- Job: extend a servo motor's shaft to its encoder, running true at 1500 rpm. Distances are from the shaft's rear face.
- Shaft: 30 mm across at the tail, with a 10 mm socket, 20 deep.
- The rear bearing, 30 mm bore, is fitted over this part after it is in the shaft.
- It then passes a fixed 22 mm hole that ends 9 mm behind the shaft.
- Encoder hub: starts at 15, bored to a 1:10 taper that is 9 mm at its mouth, with 13 mm of depth. An M4 x 16 screw pulls it on, its head seated at 35.
- Load: only the encoder's small inertia and drag, at about 105 °C.
- 3,000 a year.

Running true matters here far more than strength, so the part is turned in C45 and both its spigot and taper are ground.

The spigot is 10.03 mm, a 0.03 mm press in the socket, and 18 mm long, so it stops on its shoulder and not on the socket's floor. That shoulder is an 18 mm collar, 13 mm long. It squares the stub against the shaft's face, passes through the bearing's bore and clears the 22 mm hole by 2 mm all round.

A plain 9 mm neck bridges the gap to 15 mm, where the taper begins. The taper is 12 mm long and shrinks to 7.8 mm. It ends 1 mm short of the hub's floor, so the screw always pulls the cone tight. The screw reaches 8 mm into the stub, and the M4 thread is 11 mm deep.

The model, in build123d:

```python
"""Encoder stub."""

from math import hypot, radians, tan
from build123d import *

LEAD_IN = 0.5
FLANGE_T = 18
HOUSING_L = 256
HOUSING_TO = FLANGE_T + HOUSING_L
SHAFT_TO = 277
STUB_D = 10
STUB_IN = 18
STUB_COLLAR_D, STUB_COLLAR_L = 18, 13
TAPER_D, TAPER_L, TAPER, STUB_THREAD, STUB_DRILLED = 9, 12, 1 / 10, 11, 14  # encoder taper 9 mm, 1:10
SHIELD_T = 12
SHIELD_TO = HOUSING_TO + SHIELD_T
TETHER_STEP = 6
ENCODER_AT = SHIELD_TO + TETHER_STEP
DOWN = (Align.CENTER, Align.CENTER, Align.MAX)
DRILL_POINT = 140


def slope(angle):
    return tan(radians(angle))


def section(*corners, plane=Plane.XZ):
    """A closed outline through (x, y) or (x, y, radius); on the XZ plane these are radius and station of a turned piece."""
    with BuildSketch() as outline:
        Polygon(*[corner[:2] for corner in corners], align=None)
        for radius in sorted({corner[2] for corner in corners if len(corner) == 3}):
            places = [corner[:2] for corner in corners if corner[2:] == (radius,)]
            fillet([vertex for vertex in outline.vertices() if any(hypot(vertex.X - x, vertex.Y - y) < 0.001 for x, y in places)], radius)
    return plane * outline.sketch


def drilled(d, depth, point=DRILL_POINT):
    """A blind hole that runs down from z = 0 and ends in the drill's point."""
    with BuildPart() as hole:
        revolve(section((0, 0), (d / 2, 0), (d / 2, -depth), (0, -depth - d / 2 / slope(point / 2))), Axis.Z)
    return hole.part


def tapped(d, pitch, thread, depth, point=DRILL_POINT):
    """A blind tapped hole that runs down from z = 0."""
    with BuildPart() as hole:
        add(drilled(d - pitch, depth, point))
        Cylinder(d / 2, thread, align=DOWN)
    return hole.part


STUB_PRESS_D = STUB_D + 0.03
TAPER_FROM = ENCODER_AT - SHAFT_TO
TAPER_TIP_D = TAPER_D - TAPER * TAPER_L

spigot, collar = STUB_PRESS_D / 2, STUB_COLLAR_D / 2
with BuildPart() as stub:
    revolve(section((0, -STUB_IN), (spigot - LEAD_IN, -STUB_IN), (spigot, 2 * LEAD_IN - STUB_IN), (spigot, 0), (collar, 0), (collar, STUB_COLLAR_L - LEAD_IN),
                    (collar - LEAD_IN, STUB_COLLAR_L), (TAPER_D / 2, STUB_COLLAR_L), (TAPER_D / 2, TAPER_FROM), (TAPER_TIP_D / 2, TAPER_FROM + TAPER_L),
                    (0, TAPER_FROM + TAPER_L)), Axis.Z)
    with Locations((0, 0, TAPER_FROM + TAPER_L)):
        add(tapped(4, 0.7, STUB_THREAD, STUB_DRILLED), mode=Mode.SUBTRACT)

result = stub.part
```
